A sheet hood covers the motor at the rear of a welding headstock. This is its rear panel, and it holds the whole hood.

Seen from behind, with the headstock's axis as datum:
- Four spacers with M6 threads stand on a 200 mm square round the axis.
- The hood is a U of 3 mm sheet, 280 mm wide outside, from 140 mm above the axis to 194 mm below, with 27 mm outer corners at the top. It is joined to this panel for good. At the top its front edge stands 5 mm clear of the headstock's housing, and between housing and panel its underside is open for 50 mm.
- An 80 mm square motor lies 102 mm below the axis, its end 50 mm in front of the panel. It needs air. Its lead runs to a plug in the hood's side.
- An insulated 500 A socket with an M25 thread goes 95 mm to the right and 55 mm below. Inside, a heavy lead about 130 mm long joins it to the headstock's carbon brush.
- Sparks and grinding dust fly about.
- Make 50 a year.

The panel is flat, so laser cutting gives the outline and every opening in one go. I use 3 mm S235, the same thickness as the hood, which makes the edge weld even. The outline follows the hood: 280 x 334 mm with 27 mm corners at the top.

Four 6.6 mm holes on the 200 mm square take the M6 screws. The leads of socket and motor are too short to let the hood go with only those out. With the power off, undo both leads first, through the 50 mm opening below; then hood and panel come off together.

Air passes through six slots, 120 mm long and 6 mm high, from 80 to 150 mm below the axis, right behind the motor. They are wider than the motor, and 8 mm of metal stays between them. The warmest air leaves at the top, through the 5 mm gap at the hood's front edge. The slots keep out spatter larger than 6 mm; sparks, smaller spatter and fine dust can still enter.

The socket has a 25.5 mm hole, clear of the slots and the nearest spacer.

CAD program (OpenSCAD, mm):

```openscad
// Hood back.

$fn = 96;

clearance_m6 = 6.6;

sheet_t = 3;
head_r = 140;
head_box_y = -200;
spacer_pitch = 200;
hood_low = head_box_y + 6;
hood_r = 24;  // inner radius of the hood's folds
hood_plug_m = 25;
return_at = [95, -55];

module slot(length, width) {
    hull()
        for (x = [-1, 1] * (length - width) / 2)
            translate([x, 0]) circle(d = width);
}

module back(r) {
    hull() {
        translate([-head_r, hood_low])
            square([2 * head_r, head_r - r - hood_low]);
        for (x = [-1, 1] * (head_r - r))
            translate([x, head_r - r]) circle(r);
    }
}

linear_extrude(sheet_t)
    difference() {
        back(hood_r + sheet_t);

        // vents
        for (k = [0:5])
            translate([0, -150 + 14 * k]) slot(120, 6);

        translate(return_at) circle(d = hood_plug_m + 0.5);

        for (x = [-1, 1] * spacer_pitch / 2, y = [-1, 1] * spacer_pitch / 2)
            translate([x, y]) circle(d = clearance_m6);
    }
```
